A belt brings the motor's power to a reducer in a robot's wrist. This pulley sits on the reducer's input shaft and must also bring the speed down.

- Motor pulley: 32 teeth, HTD 5M, up to 6000 rpm. It guides the belt with flanges on both sides.
- Reducer input: 4800 rpm at most.
- Input shaft: 19 mm in diameter and 15 mm long from its 26 mm shoulder, with a 6 mm key 12 mm long and an M6 thread in its end.
- The reducer's case stands 3 mm past that shoulder, with a 40 mm opening round the shaft.
- Belt: 12 mm wide, from 9 to 21 mm past the shoulder.
- A cover leaves 45 mm of radius at the belt.
- Torque: 4.3 N m at peak, reversing.
- 300 a year, in a dry, closed space.

The speed limit decides the size: 32 × 6000 / 4800 = 40 teeth. That is 62.5 mm across, and with the belt on it stays well inside the cover's 45 mm radius. More teeth would only slow the joint.

The toothed rim is 14 mm wide, 1 mm more than the belt on each side. It needs no flanges, because the motor's pulley already guides the belt.

A 30 mm hub reaches back through the case's opening with 5 mm to spare all round, and ends in a 26.8 mm ring that bears on the shaft's shoulder. The bore stops 1 mm past the shaft's end in a 26 mm recess, so a washer and screw can pull the pulley tight.

The key's straight 6 mm carries 4.3 / 0.0095 = 450 N, about 30 MPa, which 7075-T6 bears easily. I turn it, mill the grooves, broach the keyway and anodise it against belt wear.

The part in build123d (millimetres):

```python
"""Driven pulley of J5, a joint in the wrist. Z runs outward along the input shaft, whose shoulder lies at z = 77 (CROSS_END)."""

import math
from collections import namedtuple
from build123d import *

LEAD, SEAL_RAMP = 0.5, 20  # chamfer of turned edges; degrees of a lip seal's lead-in
END_GAP = 1
STUB_D = 19
STUB_LENGTH = 15
PULLEY_TEETH = 32
J5_TEETH = 40
BELT_PITCH = 5
PULLEY_WIDTH = 14
PULLEY_Y = 99
CROSS_END = 77
RING_SHOULDER = 26.8
PITCH_LINE = 0.57
PULLEY_HUB = 30
PULLEY_RECESS = 26
GROOVE_R, GROOVE_DEPTH, GROOVE_TIP = 1.65, 2.2, 0.5  # root radius, depth and tip radius of an HTD 5M pulley
KEY = {5: (5, 3, 2.3), 6: (6, 3.5, 2.8), 8: (7, 4, 3.3), 10: (8, 5, 3.3)}  # DIN 6885, by width: height, depth in the shaft and in the hub


def outline(on, points, radius=0):
    """A sketch of straight sides, with its corners rounded."""
    with BuildSketch(on) as sketch:
        with BuildLine():
            Polyline(*points, close=True)
        make_face()
        if radius:
            fillet(sketch.vertices(), radius)
    return sketch.sketch


def spun(on, profile, mode=Mode.ADD):
    """Revolves (radius, height) points about the normal of `on`."""
    section = Plane(on.origin, on.x_dir, -on.y_dir)
    revolve(outline(section, profile), Axis(on.origin, on.z_dir), mode=mode)


Turned = namedtuple("Turned", "start outside inside", defaults=((),))  # outside and inside: (diameter, where it ends, and what a lip seal's lead-in takes off there)


def contour(start, lands, sign):
    """(radius, z) along the outside (sign 1) or the bore (-1), with the edges chamfered."""
    points = []
    for k, (d, end, *lead_in) in enumerate(lands):
        begin = lands[k - 1][1] if k else start
        for z, way, other in ((begin, 1, k - 1), (end, -1, k + 1)):
            drop = sign * (d - lands[other][0]) / 2 if 0 <= other < len(lands) else 9
            c = 0 if drop <= 0 else drop if drop < LEAD + 0.1 else min(LEAD, (end - begin) / 3)
            points += [(d / 2 - sign * c, z), (d / 2, z + way * c)][::way] if c else [(d / 2, z)]
        if lead_in:
            points[-2:] = [(d / 2, end - lead_in[0] / 2 / math.tan(math.radians(SEAL_RAMP))), ((d - lead_in[0]) / 2, end)]
    return [p for k, p in enumerate(points) if not k or math.dist(p, points[k - 1]) > 1e-6]


def turn(t):
    """Adds the body of revolution to the piece that is being built."""
    bore = contour(t.start, t.inside, -1) if t.inside else [(0, t.start), (0, t.outside[-1][1])]
    spun(Plane.XY, contour(t.start, t.outside, 1) + bore[::-1])


def hub_keyway(d, width, start, end):
    reach = d / 2 + KEY[width][2]
    extrude(outline(Plane.XY.offset(start), [(0, -width / 2), (reach, -width / 2), (reach, width / 2), (0, width / 2)]), end - start, dir=(0, 0, 1), mode=Mode.SUBTRACT)


def pulley_d(teeth):
    return round(teeth * BELT_PITCH / math.pi - 2 * PITCH_LINE, 1)


TEETH_Y = PULLEY_Y - PULLEY_WIDTH
WASHER_Y = CROSS_END + STUB_LENGTH + END_GAP
PULLEY_BORE = [(STUB_D, WASHER_Y), (PULLEY_RECESS, PULLEY_Y)]
DRIVEN_PULLEY, J5_DRIVEN_PULLEY = (Turned(CROSS_END, [(RING_SHOULDER, CROSS_END + 1), (PULLEY_HUB, TEETH_Y), (pulley_d(teeth), PULLEY_Y)], PULLEY_BORE) for teeth in (PULLEY_TEETH, J5_TEETH))


def pulley_outline(count):
    with BuildSketch() as teeth:
        Circle(pulley_d(count) / 2)
        with PolarLocations(pulley_d(count) / 2 - GROOVE_DEPTH + GROOVE_R, count):
            Circle(GROOVE_R, mode=Mode.SUBTRACT)
        fillet(teeth.vertices(), GROOVE_TIP)
    return teeth.sketch


def pulley(blank, teeth):
    turn(blank)
    with BuildSketch(Plane.XY.offset(TEETH_Y)) as grooves:
        Circle(pulley_d(teeth))
        add(pulley_outline(teeth), mode=Mode.SUBTRACT)
    extrude(grooves.sketch, PULLEY_WIDTH, mode=Mode.SUBTRACT)
    hub_keyway(STUB_D, 6, blank.start, WASHER_Y)


with BuildPart() as part:
    pulley(J5_DRIVEN_PULLEY, J5_TEETH)

result = part.part
```
